- Closes the top of a drone's propeller hub and supports the upper ends of its two blade bolts.
- Datum: the rotor's axis.
- Hub below: 36 mm round boss with a 10 mm bore, and four M4 screws on a 26 mm circle at 45° to the blades' line.
- Blade pivots: 36 mm to each side. Each has an M6 bolt through a bush that ends level with the boss.
- Each blade lies under a 24 mm slippery washer and a rubber friction ring, which need a flat face above them.
- Load: each blade weighs 70 g, with its centre of mass 165 mm out, at up to 4,000 rpm. Hub and this part share the pull.
- Rain and spray. It must be balanced about the axis.
- 800 a year.

At 4,000 rpm each blade pulls with 0.07 kg × 0.165 m × (419 rad/s)² = 2.0 kN. Without support above, the bolt would carry that as a cantilever. With a cap, about 1 kN goes into each end.

Everything under it is level, so a flat plate will do, and laser cutting makes it without tooling. I use 3 mm 6061-T6. The arms are 24 mm wide to cover the washers fully. Beside a 6.6 mm bolt hole the remaining section is 17.4 × 3 mm, so 1 kN gives 19 MPa. The bolt has 0.3 mm of play all round in that hole, so friction has to bring the pull into the cap, and the bolt must be tight. At 6 N·m it clamps with about 5 kN; with a friction coefficient of 0.15, the cap's two faces, under the bolt's head and on the bush, then hold about 1.5 kN. If they did slip, the bolt's bearing pressure would be about 56 MPa.

The middle widens to 36 mm to match the boss, and 8 mm fillets lead into the arms, so there is no sharp corner in the pull's path. It has a 10 mm centre hole and 4.5 mm holes for the four screws. The outline is the same on both sides of the axis, which keeps it balanced.

CAD program (CadQuery, mm):

```python
"""Hub cap."""

import math
import cadquery as cq

CLEAR = {2.5: 2.9, 3: 3.4, 4: 4.5, 5: 5.5, 6: 6.6}  # clearance holes
PROP_PCD, PILOT_D = 26, 10
PIVOT_X = 36
HUB_W = 24
HUB_BOSS_D = 36
HUB_FILLET = 8
HUB_CAP_T = 3


def polar(radius, degrees):
    return radius * math.cos(math.radians(degrees)), radius * math.sin(math.radians(degrees))


def ring_of(pcd, count=4, start=45):
    return [polar(pcd / 2, start + 360 * k / count) for k in range(count)]


def hub_blank(thickness):
    boss = cq.Workplane("XY").circle(HUB_BOSS_D / 2).extrude(thickness)
    return (
        cq.Workplane("XY")
        .slot2D(2 * PIVOT_X + HUB_W, HUB_W)
        .extrude(thickness)
        .union(boss)
        .edges("|Z")
        .filter(lambda e: abs(e.Center().x) < HUB_BOSS_D / 2 - 1)
        .fillet(HUB_FILLET)
    )


cap = (
    hub_blank(HUB_CAP_T)
    .faces(">Z")
    .workplane(origin=(0, 0, 0))
    .hole(PILOT_D)
    .pushPoints(ring_of(PROP_PCD))
    .hole(CLEAR[4])
    .pushPoints([(-PIVOT_X, 0), (PIVOT_X, 0)])
    .hole(CLEAR[6])
)

result = cap
```
